This part joins a helicopter blade to the strap that holds it against 90 kN of centrifugal pull. Distances run outward from the rotor's axis, along the blade's pitch axis.

The strap ends in an eye 38 mm across and 16 mm thick, on a 20 mm pin at 360 mm. A 10 mm dowel at 392 mm keeps the blade in line. Both also pass through a sleeve that surrounds the part up to 405 mm; inside, the sleeve is 74.5 mm wide and 41 mm high, with 14.5 mm corners.

The blade starts at 690 mm. Its section is symmetrical, 220 mm in chord and 14% thick, with the pitch axis at a quarter of the chord. Its nose is NACA 0014 plus a thin wedge that would grow to 2.5 mm at the trailing edge; from 10 mm behind the axis each side is a single arc, down to a trailing edge 2.5 mm thick. Its aluminium spar has a hollow 20 mm high, from 26 mm ahead of the axis to 22 mm behind it. The part must serve rotors of both directions. We need 180 a year, painted for outdoor use.

The part has to change from a compact fork to a wide, thin blade, so it is milled from 7075, with a ball cutter for the curved flare.

The fork is 72 mm wide and 40.6 mm thick, a close fit in the sleeve's height. A 16.2 mm slot takes the strap's eye. Beside the pin the two rounded cheeks keep about 950 mm², which gives 95 MPa at 90 kN.

From 440 to 690 mm the fork flares smoothly into the blade's section, so that air and load meet no step. Beyond it a tang, 47.8 × 19.8 mm and 150 mm long, slides into the spar. It is glued and held by four 12 mm dowels in double shear, at 100 MPa each if the glue carries nothing. Beside the first dowel's hole the tang sees 127 MPa. Small reliefs at its corners let the blade seat on the shoulder.

Top and bottom are alike, so the part can be turned over for the other direction.

CAD program (CadQuery, mm):

```python
"""Blade root."""

import math
import cadquery as cq

TIE_SLOT = 16.2
BLADE_PIN_X, BLADE_PIN, DRAG_PIN_X, DRAG_PIN = 360, (20, 50), 392, (10, 50)  # the one takes the strap's pull; the other, flush, holds the blade in line with the sleeve
CHORD, THICKNESS, TRAILING_EDGE = 220, 0.14, 2.5
ROOT_FROM = 332
FORK_END = 381
FLARE_FROM = 440
BLADE_FROM = 690
FORK_W, FORK_T = 72, 40.6
SPAR = (-22, 26, 10)
SKIN_FROM = -10
TANG_LONG, TANG_PIN, TANG_PINS = 150, (12, 30), (716, 750, 784, 818)


def sin(a):
    return math.sin(math.radians(a))


def cos(a):
    return math.cos(math.radians(a))


def holes(d, points):
    return cq.Workplane("XY").pushPoints(points).circle(d / 2).extrude(FORK_T, both=True)


def block(x0, x1, y0, y1, z0, z1):
    return (
        cq.Workplane("XY")
        .box(abs(x1 - x0), abs(y1 - y0), abs(z1 - z0))
        .translate(((x0 + x1) / 2, (y0 + y1) / 2, (z0 + z1) / 2))
    )


def fair(points):
    return cq.Edge.makeSpline(points, parameters=list(range(len(points))))


BLADE_HOLES = [(BLADE_PIN[0] + 0.03, BLADE_PIN_X), (DRAG_PIN[0], DRAG_PIN_X)]


def nose_half(u):
    """Half the thickness at a share of the chord: NACA 0014, plus a wedge that grows to the trailing edge's thickness."""
    return CHORD * 5 * THICKNESS * (0.2969 * math.sqrt(u) - 0.126 * u - 0.3516 * u ** 2 + 0.2843 * u ** 3 - 0.1036 * u ** 4) + TRAILING_EDGE / 2 * u


CREST_U, TAIL_RUN = 0.25 - SKIN_FROM / CHORD, 0.75 * CHORD + SKIN_FROM
CREST = nose_half(CREST_U)
TAIL_R = (TAIL_RUN ** 2 / (CREST - TRAILING_EDGE / 2) + CREST - TRAILING_EDGE / 2) / 2


def airfoil(u):
    """y and half thickness at a share of the chord, with the pitch axis at a quarter."""
    y = CHORD * (0.25 - u)
    return y, nose_half(u) if u < CREST_U else CREST - TAIL_R + math.sqrt(TAIL_R ** 2 - (y - SKIN_FROM) ** 2)


def blade_side(x, flare=1, count=18):
    """Points along the upper side of a section, from the leading edge. flare runs from 0 at the fork to 1 on the blade."""
    points = []
    for k in range(count + 1):
        a = 180 * k / count
        y, z = airfoil((1 - cos(a)) / 2)
        b = a * 0.94
        reach = (abs(cos(b) / (FORK_W / 2)) ** 2.8 + abs(sin(b) / (FORK_T / 2 + 0.7)) ** 2.8) ** (-1 / 2.8)
        points.append(cq.Vector(x, y * flare + reach * cos(b) * (1 - flare), z * flare + reach * sin(b) * (1 - flare)))
    return points


def blade_section(x, flare=1):
    upper = blade_side(x, flare)
    lower = [cq.Vector(p.x, p.y, -p.z) for p in upper]
    return cq.Wire.assembleEdges([fair(lower[:0:-1] + upper), cq.Edge.makeLine(upper[-1], lower[-1])])


def root_body():
    """The root's outside: the fork, and the flare from it into the airfoil."""
    flare = [blade_section(FLARE_FROM + (BLADE_FROM - FLARE_FROM) * k / 12, (1 - cos(15 * k)) / 2) for k in range(13)]
    fork = cq.Solid.extrudeLinear(flare[0], [], cq.Vector(ROOT_FROM - FLARE_FROM, 0, 0))
    return cq.Workplane(obj=fork).union(cq.Workplane(obj=cq.Solid.makeLoft(flare)))


def make_blade_root():
    root = root_body()
    for way in (-1, 1):
        root = root.cut(block(ROOT_FROM, BLADE_FROM, -FORK_W, FORK_W, way * FORK_T / 2, way * FORK_T))
    root = root.cut(block(ROOT_FROM, FORK_END, -FORK_W, FORK_W, -TIE_SLOT / 2, TIE_SLOT / 2))
    root = root.union(block(BLADE_FROM, BLADE_FROM + TANG_LONG, SPAR[0] + 0.1, SPAR[1] - 0.1, 0.1 - SPAR[2], SPAR[2] - 0.1))
    root = root.cut(holes(5, [(BLADE_FROM + 2.55, y) for y in SPAR[:2]]))  # reliefs, so that the blade seats on the shoulder
    for d, x in BLADE_HOLES + [(TANG_PIN[0], x) for x in TANG_PINS]:
        root = root.cut(holes(d, [(x, 0)]))
    return root


result = make_blade_root()
```
